Solder wire comes off a reel that turns on a level spindle, and something must keep the reel from walking off the free end. The spindle is 13 mm in diameter and ends in a flat face with an M4 thread, 12 mm deep, on its axis. Reels have a 14 mm bore and are changed by the operator, who takes this piece off and slides the reel over the bare spindle. Side load is only the drift of a turning reel, a few newtons. Nothing should stand out to catch wire or a sleeve. With two reels per machine, 400 are needed each year.

A plain round stop is enough: 16 mm across and 10 mm long, turned from drawn 6061-T6 bar in one chucking.

The diameter is set by the reel. On a 13 mm spindle the collar stands out 1.5 mm all round. A 14 mm reel hangs 0.5 mm low, so the overlap is 1.5 mm at the top and 0.5 mm at the bottom. That holds a drifting reel, though a badly worn bore could pass.

An M4 x 16 cap screw goes through a 4.5 mm bore. Its head sits in a counterbore 7.6 mm wide and 4 mm deep, flush with the end, so nothing catches. The 6 mm left under the head puts 10 mm of screw into the 12 mm thread. Both outer edges have 1 mm chamfers for fingers and wire.

CAD program (FreeCAD, mm):

```python
"""Reel collar."""

import FreeCAD as App
import Part
from FreeCAD import Vector

CLEAR = {2.5: 2.9, 3: 3.4, 4: 4.5, 5: 5.5, 6: 6.6}
HEAD_BORE = {3: 6.2, 4: 7.6, 5: 9.5, 6: 11}
REEL_NUT_L = 10


def turned(profile):
    """A revolve of (radius, z) corners about z."""
    points = [Vector(r, 0, z) for r, z in profile]
    face = Part.Face(Part.makePolygon(points + points[:1]))
    return face.revolve(Vector(0, 0, 0), Vector(0, 0, 1), 360)


def pin_profile(d, length, edge=0.5):
    return [(0, 0), (d / 2 - edge, 0), (d / 2, edge), (d / 2, length - edge), (d / 2 - edge, length), (0, length)]


REEL_NUT_PROFILE = [(CLEAR[4] / 2, 0), *pin_profile(16, REEL_NUT_L, 1)[1:-1], (HEAD_BORE[4] / 2, REEL_NUT_L), (HEAD_BORE[4] / 2, REEL_NUT_L - 4), (CLEAR[4] / 2, REEL_NUT_L - 4)]

result = turned(REEL_NUT_PROFILE)
Part.show(result)
```
